A robot wrist joint needs a shell that holds its drive and branches squarely to the next link, under 36 N m, in oil mist. From the shell's front face, the drive's 50 mm bearing seats at 6 mm, held by eight M3 screws on a 44 mm circle, with two screw heads between them at 22.5 and 202.5°; a 31.5 mm hub turns through the front. The drive enters from the rear: 54 mm across, with 63 mm plates notched to radius 26.5 mm at 0, 120 and 240°. There, at radius 30.5 mm, the cap's M3 screws and 4.5 mm sleeves, sunk 2.5 mm, meet the shell on a plane tilted 20°, 89.5 mm up on the axis and highest at 0°. The branch's axis is 63.5 mm up, at 0°; it takes a 62 mm spigot from 43.5 to 52.5 mm out, eight radial M3 screws and a 3 mm pin at 48 mm, the pin toward the rear and the first screws 22.5° to each side of it, and a rubber band 10 mm wide and 2.4 mm thick. Yearly: 1,800.

Two crossing tubes would be mostly chips if milled from solid. At 1,800 a year a gravity die pays, with A356 that can be heat treated and then bored at its seats. The barrel's core must be sand, as the cap bosses would trap a steel one.

The barrel is 72 mm outside and 65 mm inside, 1 mm clear of the drive's plates. At the branch, 71 mm outside and 64 mm inside, 36 N m makes only 3 MPa. The 3.5 mm wall is there for pouring and stiffness. A 3 mm blend joins the two tubes.

The front wall is 6 mm, up to the bearing's seat, with the screw heads sunk 3.2 mm. Two 5.7 mm holes take the heads between them and clock the drive.

The three cap bosses stand in the way of the drive, so they are cut back to radius 27.3 mm and pass through its notches. The branch's end is turned down to 69.2 mm, which sinks the band 0.9 mm into the skin over countersunk screws; the other 1.5 mm of it stands proud.

The part in FreeCAD (millimetres):

```python
"""Small housing."""

import math
import FreeCAD as App
import Part
from FreeCAD import Vector

WALL = 3.5  # housings and links
LEAD = 0.4  # lead-in chamfers
BRANCH_STEP, BRANCH_BLEND = 0.5, 3  # a branch is that much slimmer than its barrel, and runs into it with that radius
BAND_WIDTH = 10
NECK_STEP = 1.4
SOCKET_STEP = 5
COLLAR = 1.5
SPIGOT_LENGTH = 9
SCREW_RING = 6  # the radial screws, from the band's edge
FRONT_WALL, PILOT_DEPTH, HEAD_DEPTH = 6, 3, 3.2
CARRIER_WALL = 2
CAP_ANGLES = (0, 120, 240)  # from the branch
CAP_SCREW_INSET = 5.5
BOSS_R = 3.7
BOSS_LENGTH = 11
BOSS_GAP = 0.3
SLEEVE, SLEEVE_PLAY, SLEEVE_SUNK = (4.5, 6), 0.1, 2.5  # round each cap screw: it locates the cap on the housing and sets the gasket's squeeze
CLEAR = {2.5: 2.9, 3: 3.4, 4: 4.5, 5: 5.5, 6: 6.6}

# Z runs from the housing's front face toward the cap, and the branch points along X.
r = 36  # skin
out = 63.5  # front face to the branch's axis
branch = 44  # joint's axis to the band on the branch
cap = 58  # branch's axis to the cap's crest
seam = 26  # branch's axis to the middle of the cap's seam
slant = 20  # of that seam
ring_screws = 8
gear_od = 50
gear_pcd = 44
gear_screws = 8
hub = 32  # output bearing: rollers' circle

case_r = gear_od / 2 + CARRIER_WALL
boss_r = r - CAP_SCREW_INSET
hub_r = hub / 2 - 0.25
top = out + cap

UP, DOWN = Vector(0, 0, 1), Vector(0, 0, -1)


def polar(r, angle, z=0):
    return Vector(r * math.cos(math.radians(angle)), r * math.sin(math.radians(angle)), z)


def spaced(count, first=0):
    return [first + k * 360 / count for k in range(count)]


def circle_of(r, angles, z, way):
    return [(polar(r, angle, z), way) for angle in angles]


def radial(r, angles, x):
    """Spots round the branch, with the angles from its top."""
    spots = []
    for angle in angles:
        at = polar(r, angle)
        outward = Vector(0, -at.y, at.x)
        spots.append((Vector(x, 0, out) + outward, outward * -1))
    return spots


def drill(spots, d, depth, sink=0):
    """The solids of like holes. Each spot is a mouth and the way in."""
    tools = [Part.makeCylinder(d / 2, depth, mouth, way) for mouth, way in spots]
    if sink:
        tools += [Part.makeCone(sink / 2, 0, sink / 2, mouth, way) for mouth, way in spots]
    return tools


def neck_holes():
    neck_r, depth = r - NECK_STEP, SOCKET_STEP - NECK_STEP + 0.2
    x = branch + BAND_WIDTH - SCREW_RING
    return (drill(radial(neck_r, spaced(ring_screws, 180 / ring_screws), x), 3.2, depth, sink=7.1)
            + drill(radial(neck_r, [0], x), 3, depth))


def housing_holes():
    """The gear screws, and two holes in which the heads of the module screws clock the drive."""
    screws = circle_of(gear_pcd / 2, spaced(gear_screws), 0, UP)
    modules = circle_of(gear_pcd / 2, spaced(2, 180 / gear_screws), 0, UP)
    return drill(screws, 6, HEAD_DEPTH) + drill(screws, CLEAR[3], FRONT_WALL) + drill(modules, 5.7, FRONT_WALL)


def sleeve_seats():
    """Where the three sleeves stand in the housing's bosses."""
    spots = [polar(boss_r, angle) for angle in CAP_ANGLES]
    return [at + UP * round(out + seam + math.tan(math.radians(slant)) * at.x - SLEEVE_SUNK, 1) for at in spots]


def boss_holes():
    """The sleeves' seats, and the threads under them."""
    sleeve, deep = SLEEVE[0] + SLEEVE_PLAY, SLEEVE_SUNK + 5
    return (drill([(seat + UP * deep, DOWN) for seat in sleeve_seats()], sleeve, deep)
            + drill([(seat, DOWN) for seat in sleeve_seats()], 3, BOSS_LENGTH - SLEEVE_SUNK))


def tee(high):
    """The barrel, and the branch to its band, with the blend between them."""
    barrel = Part.makeCylinder(r, high).rotated(Vector(0, 0, 0), UP, 180)
    side = Part.makeCylinder(r - BRANCH_STEP, branch, Vector(0, 0, out), Vector(1, 0, 0))
    body = barrel.fuse(side)
    return body.makeFillet(BRANCH_BLEND, [e for e in body.Edges if isinstance(e.Curve, Part.BSplineCurve)])


def cap_bosses():
    bosses = []
    for seat, angle in zip(sleeve_seats(), CAP_ANGLES):
        foot = seat + UP * (SLEEVE_SUNK - BOSS_LENGTH)
        # the cylinder's seam faces the joint's axis
        bosses.append(Part.makeCylinder(BOSS_R, BOSS_LENGTH + 6, foot).rotated(foot, UP, angle + 180))
    return bosses


def barrel_cavity(high):
    ledge, inner, fillet = FRONT_WALL + PILOT_DEPTH, r - WALL, 3
    lower = [(0, high), (0, 0), (hub_r + 1, 0), (hub_r + 1, FRONT_WALL), (gear_od / 2, FRONT_WALL),
             (gear_od / 2, ledge), (inner - fillet, ledge)]
    upper = [(inner, ledge + fillet), (inner, high), (0, high)]
    lower = [Vector(-x, 0, z) for x, z in lower]
    upper = [Vector(-x, 0, z) for x, z in upper]
    leg = fillet * math.sqrt(0.5)
    middle = Vector(-(inner - fillet + leg), 0, ledge + fillet - leg)
    arc = Part.Arc(lower[-1], middle, upper[0]).toShape()
    wire = Part.Wire(Part.makePolygon(lower).Edges + [arc] + Part.makePolygon(upper).Edges)
    return Part.Face(wire).revolve(Vector(0, 0, 0), UP, 360)


def branch_bore():
    edge = branch + BAND_WIDTH
    socket = edge - COLLAR - SPIGOT_LENGTH - 1
    inner, socket_r = r - BRANCH_STEP - WALL, r - SOCKET_STEP
    corners = [(0, 0), (inner, 0), (inner, socket - 2), (socket_r, socket), (socket_r, edge - COLLAR - LEAD),
               (socket_r + LEAD, edge - COLLAR), (0, edge - COLLAR), (0, 0)]
    wire = Part.makePolygon([Vector(x, 0, out + radius) for radius, x in corners])
    return Part.Face(wire).revolve(Vector(0, 0, out), Vector(1, 0, 0), 360)


high = top + 5

part = tee(high)
part = part.fuse(Part.makeCylinder(r - NECK_STEP, BAND_WIDTH - COLLAR, Vector(branch, 0, out), Vector(1, 0, 0)))
part = part.cut(barrel_cavity(high))
part = part.cut(branch_bore())
part = part.fuse(cap_bosses())
part = part.cut(Part.makeCylinder(case_r + BOSS_GAP, cap, Vector(0, 0, out)).rotated(Vector(0, 0, 0), UP, 180))

# everything above the cap's seam goes
above = Part.makeBox(200, 200, 100, Vector(-100, -100, 0))
above.Placement = App.Placement(Vector(0, 0, out + seam), App.Rotation(Vector(0, 1, 0), -slant))
part = part.cut(above)

part = part.cut(housing_holes() + boss_holes() + neck_holes())

result = part.removeSplitter()
Part.show(result)
```
